Needed: 1,500 a year of the first, fastest wheel in a small servo's gear train. It turns at about 6,300 rpm in grease and carries 0.02 N m at stall.

Heights are in mm from the servo's underside. The motor pinion has 8 teeth of module 0.3, shifted +0.6, at 6.3 centres, and its teeth run from 17.75 to 19.75. The wheel turns in a slot between a floor at 18.6 and a roof at 19.9, with 5.37 of radius. A bush flange 3.2 across rises from the floor to 18.8 on the wheel's own axis.

The wheel drives a coaxial pinion of 9 teeth, module 0.3, shifted +0.6. That pinion's lower end, from 18.85 to 19.7, is turned down to 3.1 across to receive it.

The load is small: 20 N mm at a pitch radius of 5.1 mm is 4 N on the teeth. Brass C360 carries that, runs well in grease and needs no heat treatment. The blank is turned, broached and hobbed.

Height is the tight point. A face of 0.8 mm lies between 18.9 and 19.7, clear of the bush flange by 0.1 mm and of the slot's roof by 0.2 mm.

Centres of 6.3 mm against eight teeth give 34. Shifted inward by 0.6 module, to match the pinion, they measure 10.44 mm across and clear the slot by 0.15 mm.

A key or a screw has no room in so thin a disc. The hole therefore copies the pinion's nine teeth, 0.01 mm clear on the flanks and 0.01 mm tight on their turned tips. A countersink at the top lets the pinion enter.

CAD program (CadQuery, mm):

```python
"""First wheel, centred on its own axis; z = 0 is its lower face, 18.9 above the servo's underside."""

import math
import cadquery as cq


class Gear:
    def __init__(self, module, teeth, shift, addendum, thinning):
        self.module = module
        self.teeth = teeth
        self.shift = shift
        self.addendum = addendum
        self.thinning = thinning


FIRST_WHEEL = Gear(0.3, 34, -0.6, 1, 0.06)
FIRST_PINION = Gear(0.3, 9, 0.6, 0.85, 0.04)
PRESSURE_ANGLE = math.radians(20)


def tip_d(gear):
    return gear.module * (gear.teeth + 2 * gear.shift + 2 * gear.addendum)


def base_d(gear):
    return gear.module * gear.teeth * math.cos(PRESSURE_ANGLE)


def root_d(gear):
    return gear.module * (gear.teeth + 2 * gear.shift - 2.5)


GEAR_CHAMFER = 0.15
FIRST_STUB_D = 3.1
FIRST_FACE = 0.8
STUB_PRESS, FLANK_PLAY = 0.01, 0.01  # a socket grips its stub on the ground lands only


def polar(radius, angle):
    return radius * math.cos(angle), radius * math.sin(angle)


def half_tooth(gear, radius):
    """Half the angle that an involute tooth spans at this radius."""
    roll = math.acos(min(base_d(gear) / 2 / radius, 1))
    thickness = math.pi / 2 + 2 * gear.shift * math.tan(PRESSURE_ANGLE) - gear.thinning
    return thickness / gear.teeth + math.tan(PRESSURE_ANGLE) - PRESSURE_ANGLE - math.tan(roll) + roll


def teeth_sketch(gear, root, tip, play=0):
    """Involute teeth between two radii, the first on +x; play moves each flank outward."""
    pitch, start, wider = 2 * math.pi / gear.teeth, max(root, base_d(gear) / 2), 2 * play / base_d(gear)
    radii = [start + (tip - start) * share for share in (0, 0.12, 0.35, 0.65, 1)]
    foot = half_tooth(gear, root) + wider
    sketch = cq.Workplane("XY").moveTo(*polar(root, -foot))
    for k in range(gear.teeth):
        middle = k * pitch
        rising, falling = [
            [polar(r, middle + side * (half_tooth(gear, r) + wider)) for r in radii] for side in (-1, 1)
        ]
        if start > root:
            sketch = sketch.lineTo(*rising[0])
        sketch = (
            sketch.spline(rising[1:], includeCurrent=True)
            .threePointArc(polar(tip, middle), falling[-1])
            .spline(falling[-2::-1], includeCurrent=True)
        )
        if start > root:
            sketch = sketch.lineTo(*polar(root, middle + foot))
        sketch = sketch.threePointArc(polar(root, middle + pitch / 2), polar(root, middle + pitch - foot))
    return sketch.close()


def gear_sketch(gear):
    return teeth_sketch(gear, root_d(gear) / 2, tip_d(gear) / 2)


def socket_bore(pinion):
    """A socket's keys end above the root fillets of its stub."""
    return round(base_d(pinion) + 0.05, 1)


def socket_sketch(pinion, stub_d):
    """The broached hole that keys a wheel: the stub's own involutes, clear on the flanks and tight across the round lands."""
    return teeth_sketch(pinion, socket_bore(pinion) / 2, (stub_d - STUB_PRESS) / 2, play=FLANK_PLAY)


def socket(keyed_to, stub_d, top):
    """What a wheel gives up for its pinion, which enters by a countersink at the top."""
    sink = (stub_d - socket_bore(keyed_to)) / 2 + GEAR_CHAMFER
    countersink = cq.Solid.makeCone(
        socket_bore(keyed_to) / 2 - GEAR_CHAMFER / 2,
        (stub_d + GEAR_CHAMFER) / 2,
        sink,
        pnt=cq.Vector(0, 0, top - sink),
    )
    return socket_sketch(keyed_to, stub_d).extrude(top).union(cq.Workplane(obj=countersink))


gear = FIRST_WHEEL
face = FIRST_FACE
keyed_to = FIRST_PINION
stub_d = FIRST_STUB_D

result = gear_sketch(gear).extrude(face).cut(socket(keyed_to, stub_d, face))
```
